This bar joins the front and rear legs of a drone's landing skid and carries one side of the spray tank. Each drone has two, so 1,000 a year.

Measure from the bar's middle. The legs are 18 mm aluminium tubes, whose axes cross the bar's axis 213 mm either side. They lie in one plane with it and converge upward, at 71° to the bar. The joint to the legs is permanent. Inside it, a 3 mm hole in each leg's wall opens into the bar's bore.

Two tank clamps, bored 18 mm and 12 mm wide, grip the bar at ±66 mm. A hose clip for 18 mm tube snaps on between or beside them.

Tank, liquid, pump and batteries weigh 16 kg, shared by four clamps. A hard landing at 5 g makes that 196 N down at each clamp. On slippery ground the legs also spread, and pull each end sideways with up to about 190 N. The bar lives beside a leaking, dripping tank, 2 mm from its wall.

Clamps and clip fix the outside at 18 mm, so wall and alloy are what I can choose. A 6061-T6 tube with a 1.5 mm wall has a section modulus of 296 mm³ and welds to the aluminium legs.

How stiffly the legs hold the ends is uncertain, so I check both extremes. The downward and sideways loads together make 273 N. If the ends turned freely, the middle would see 273 x 147 = 40 N m, or 135 MPa, where the metal keeps its full 275 MPa yield. If they were rigid, each weld would see about 26 N m, or 89 MPa, against some 96 MPa for welded metal. The welds need a drop test.

The tube is sawn, then coped at both ends with an 18 mm cut at the legs' 71°. The end wraps the leg closely and can be welded all round, while the hot air inside escapes through the holes in the legs. It is powder coated together with the legs, after welding, so no bare metal is left at the joint.

The part in FreeCAD (millimetres):

```python
"""Crossbar."""

import math
import FreeCAD as App
import Part
from FreeCAD import Vector

SIDES = (1, -1)
SKID_D = 18
SKID_WALL = 1.5
SKID_X, SKID_Y, LEG_LEAN, LEG_TOP_Z = 247, 280, 20, 390
CROSSBAR_Z = 193


def leg_point(z, end=1):
    """A point of the right skid's leg at height z; end is the sign of y."""
    lean = (z - SKID_D / 2) * math.tan(math.radians(LEG_LEAN))
    return Vector(SKID_X - lean, end * (SKID_Y - lean), z)


reach = leg_point(CROSSBAR_Z)
half = reach.y - SKID_WALL
start, along = Vector(0, -half, 0), Vector(0, 1, 0)
bar = Part.makeCylinder(SKID_D / 2, 2 * half, start, along)
bar = bar.cut(Part.makeCylinder(SKID_D / 2 - SKID_WALL, 2 * half, start, along))
for end in SIDES:  # coped to the legs
    way = leg_point(LEG_TOP_Z, end) - leg_point(0, end)
    way.normalize()
    base = Vector(0, end * reach.y, 0) - way * (2 * SKID_D)
    bar = bar.cut(Part.makeCylinder(SKID_D / 2, 4 * SKID_D, base, way))

result = bar.removeSplitter()
Part.show(result)
```
